Please design the cap that covers the encoder on the back of our large servo motors. Three motors in each welding robot have one, so we need 3,000 a year.

The datum is the motor's flat rear face, on the shaft's axis. The encoder is 60 mm in diameter and stands 13 mm proud. Four M3 tapped holes, 8 mm deep, lie on a 109 mm circle at 45° to the motor's sides. The motor's own mounting screws lie at the same angles on a 145 mm circle and have 13 mm heads. A straight key must reach them past the cap, so stay within 130 mm diameter.

The cap carries no load, but spatter lands on it and it must not keep burning. It comes off when the encoder is serviced.

At 3,000 a year a mould pays, and a flame-retardant PC-ABS answers the spatter. The cap is a round cup, 120 mm across and 18 mm high, with 2.5 mm walls. That leaves 15.5 mm inside, 2.5 mm more than the encoder needs, and keeps clear of the mounting screws.

The M3 screws sit in four notches, open to the outside, with a 2.5 mm floor. Short M3 × 8 screws then do, and their heads lie within the cap's outline. Each notch is 7.5 mm wide at its floor, for a 5.7 mm button head.

The sides lean in by 1.5 mm over the height and the notches widen toward the top, so the cap leaves the mould freely. It parts at the rim. The wall follows round the notches at a little over 2 mm, which avoids thick lumps that would sink. Inside corners are rounded.

The model, in CadQuery:

```python
"""Motor cap."""

import cadquery as cq

CLEAR = {3: 3.4, 4: 4.5, 5: 5.5, 6: 6.6, 8: 9, 10: 11, 16: 18}  # clearance holes: ISO 273 medium, except M16, which has 18 for 17.5
CAP_D, CAP_HEIGHT, CAP_WALL = 120, 18, 2.5
CAP_SCREWS = (109 / 2, 45, 360, 4)  # radius, start angle, span, count


def turn(profile):
    """Revolves a profile of (diameter, height) about Z."""
    return cq.Workplane("XZ").polyline([(d / 2, z) for d, z in profile]).close().revolve(360, (0, 0), (0, 1))


def rect(u0, u1, v0, v1, radius):
    return (
        cq.Sketch()
        .push([((u0 + u1) / 2, (v0 + v1) / 2)])
        .rect(u1 - u0, v1 - v0)
        .reset()
        .vertices()
        .fillet(radius)
    )


def cap_notches(width, floor):
    bottom = rect(-width / 2, 30, -width / 2, width / 2, width / 2 - 0.5)
    top = rect(-width / 2 - 0.6, 30, -width / 2 - 0.6, width / 2 + 0.6, width / 2)
    notch = (
        cq.Workplane("XY")
        .placeSketch(
            bottom.moved(cq.Location((0, 0, floor))),
            top.moved(cq.Location((0, 0, CAP_HEIGHT + 1))),
        )
        .loft(ruled=True)
        .val()
    )
    return cq.Workplane("XY").polarArray(*CAP_SCREWS).eachpoint(lambda loc: notch.moved(loc))


def cap_room():
    room = turn([
        (0, 0),
        (CAP_D - 2 * CAP_WALL, 0),
        (CAP_D - 3 - 2 * CAP_WALL, CAP_HEIGHT - CAP_WALL),
        (0, CAP_HEIGHT - CAP_WALL),
    ]).cut(cap_notches(12, -1))
    # the curved upright edges, where the notches meet the conical wall
    room = (
        room.edges()
        .filter(lambda e: e.geomType() != "LINE" and e.BoundingBox().zlen > CAP_WALL)
        .fillet(1.6)
    )
    return room.faces(">Z").edges().fillet(CAP_WALL / 2)


cap = (
    turn([(0, 0), (CAP_D, 0), (CAP_D - 3, CAP_HEIGHT), (0, CAP_HEIGHT)])
    .faces(">Z")
    .edges()
    .fillet(5)
    .cut(cap_notches(7.5, CAP_WALL))
    .cut(cap_room())
    .cut(cq.Workplane("XY").polarArray(*CAP_SCREWS).circle(CLEAR[3] / 2).extrude(CAP_WALL))
)

result = cap
```
